- Grips the body of a welding torch so that it can be swapped with one key and neither turns nor slides.
- Datum: the torch's axis, with z = 0 at the start of its grip land.
- Torch: plastic body, Ø36 over a 35 mm land, with a Ø45 shoulder before it and a Ø44 nut after it.
- Bracket: a flat face 29 mm from the axis, 30 mm wide, ending at z = 32. Its 5.5 mm holes are at ±9 mm across, z = 10 and 24; holes for 4 mm dowels are on the centre line at z = 7 and 27.
- An M5x8 button screw sits on the clamp's outside, at z = 6 and 50° round from the bracket.
- A jammed nozzle is pushed with 70 N, 373 mm along and 63 mm off the axis. That makes about 25 N m of tilt and 4.4 N m of twist.
- Heat and spatter from the arc.
- 500 a year.

A plastic body wants an even grip over its whole land, so this is a split ring, 34 mm long, which leaves 1 mm to the nut. It is milled from 6061.

The bore is Ø36.04, so the torch, with its nut off, slides in by hand and the ring needs to close very little. A 4 mm slit opposite the bracket lets one M6 screw draw it together, 27 mm from the axis. The 11 mm of metal between bore and flat acts as the hinge. With 3 kN in the screw, each half presses with about 6 kN. Friction then holds 2 x 6000 x 0.15 x 0.018 = 32 N m against the twist of 4.4.

The outside is a Ø74 circle cut by the flat, which leaves enough metal round the screw's head. Four blind M5 threads and two tight dowel holes lie in the flat, none reaching the bore. One more M5 thread is on the outside.

The model, in FreeCAD:

```python
"""Torch clamp. Drawn from the face and axis of the robot's flange: the torch's axis is at x = 74, its grip land starts at z = 218, and the bracket lies toward -x."""

from math import radians, tan
import FreeCAD as App
import Part
from FreeCAD import Vector

PLAY = 0.02
TIGHT = 0.01  # on the radius of a press seat
LEAD = 0.5
PITCH = {2: 0.4, 2.5: 0.45, 3: 0.5, 4: 0.7, 5: 0.8, 6: 1, 8: 1.25, 10: 0.75, 12: 1.75, 16: 1.5}  # M10 and M16 are fine
CLEAR = {2: 2.4, 2.5: 2.9, 3: 3.4, 4: 4.5, 5: 5.5, 6: 6.6, 8: 9}
PIN_L = 12
MOUNT_PIN, LEG_PINS = 4, [(0, 7), (0, 27)]  # dowels carry the flange's location on to the torch
LEG = (29, 45)
TORCH_X, CLAMP_Z, CLAMP_H, CLAMP_R, CLAMP_STUD_TURN, CLAMP_STUD_AT = 74, 218, 34, 37, 130, 6
TORCH_D = 36
CLAMP_SLIT = 4
PINCH_X = 27
PINCH_SEAT = 12
CLAMP_BORE = TORCH_D + 2 * PLAY
LEG_SCREWS = [(9, 10), (-9, 10), (9, 24), (-9, 24)]  # across, and up from the clamp's lower end

X, Y, Z = Vector(1, 0, 0), Vector(0, 1, 0), Vector(0, 0, 1)


def facing_down(spots, z):
    return [App.Placement(Vector(x, y, z), App.Rotation(X, 180)) for x, y in spots]


def facing_out(x, radius, z, angles):
    out = App.Placement(Vector(radius, 0, z), App.Rotation(Y, 90))
    return [App.Placement(Vector(x, 0, 0), App.Rotation(Z, angle)) * out for angle in angles]


def leg_places(spots):
    return [App.Placement(Vector(LEG[1], y, CLAMP_Z + z), App.Rotation(Y, -90)) for y, z in spots]


class Holes:
    """Like holes. Each place is a mouth, with its z pointing out of the metal."""

    def __init__(self, places, d, depth, kind="drilled", blind=False, counterbore=(), countersink=0):
        self.places = places
        self.d = d
        self.depth = depth
        self.blind = blind
        self.counterbore = counterbore  # diameter, depth
        self.countersink = countersink
        self.drill_d, self.drill_depth = d, depth
        if kind == "tapped":
            self.drill_d = d - PITCH[d]
            self.drill_depth = depth + 2 * PITCH[d]
        elif kind == "reamed":
            self.drill_d = round(d) - 0.1
            self.drill_depth = depth + 1


def drill(part, *groups):
    """Cuts the holes into the part that is being built."""
    for h in groups:
        cutter = Part.makeCylinder(h.d / 2, h.depth, Vector(0, 0, -h.depth))
        if h.counterbore:
            d, depth = h.counterbore
            cutter = cutter.fuse(Part.makeCylinder(d / 2, depth, Vector(0, 0, -depth)))
        if h.countersink:
            r = h.countersink / 2 + 0.2
            height = r - h.d / 2
            cutter = cutter.fuse(Part.makeCone(h.d / 2, r, height, Vector(0, 0, 0.2 - height)))
        if h.blind:
            r = h.drill_d / 2
            point = r * tan(radians(20))
            cutter = cutter.fuse(Part.makeCylinder(r, h.drill_depth, Vector(0, 0, -h.drill_depth)))
            cutter = cutter.fuse(Part.makeCone(0, r, point, Vector(0, 0, -h.drill_depth - point)))
        cutter = cutter.removeSplitter()
        for place in h.places:
            part = part.cut(cutter.transformed(place.toMatrix()))
    return part


CLAMP_DOWELS = Holes(leg_places(LEG_PINS), MOUNT_PIN - 2 * TIGHT, PIN_L / 2, "reamed", blind=True)
PINCH_PLACE = App.Placement(Vector(TORCH_X + PINCH_X, -PINCH_SEAT, CLAMP_Z + CLAMP_H / 2), App.Rotation(X, 90))
CLAMP_HOLES = Holes(leg_places(LEG_SCREWS), 5, 8.5, "tapped", blind=True)
CLAMP_STUD = Holes(facing_out(TORCH_X, CLAMP_R, CLAMP_Z + CLAMP_STUD_AT, [CLAMP_STUD_TURN]), 5, 10, "tapped", blind=True)
PINCH_HOLES = (
    Holes([PINCH_PLACE * App.Placement(Vector(0, 0, 20), App.Rotation())], CLEAR[6], 20 + PINCH_SEAT, counterbore=(11, 20)),
    Holes([PINCH_PLACE * App.Placement(Vector(0, 0, -PINCH_SEAT - CLAMP_SLIT / 2), App.Rotation())], 6, 13, "tapped", blind=True),
)

part = Part.makeCylinder(CLAMP_R, CLAMP_H, Vector(TORCH_X, 0, CLAMP_Z))
part = part.cut(Part.makeBox(CLAMP_R, 2 * CLAMP_R, CLAMP_H, Vector(LEG[1] - CLAMP_R, -CLAMP_R, CLAMP_Z)))
part = drill(part, Holes(facing_down([(TORCH_X, 0)], CLAMP_Z), CLAMP_BORE, CLAMP_H, countersink=CLAMP_BORE + 2 * LEAD))
part = part.cut(Part.makeBox(CLAMP_R, CLAMP_SLIT, CLAMP_H, Vector(TORCH_X, -CLAMP_SLIT / 2, CLAMP_Z)))
part = drill(part, CLAMP_HOLES, *PINCH_HOLES, CLAMP_DOWELS, CLAMP_STUD)

result = part.removeSplitter()
Part.show(result)
```
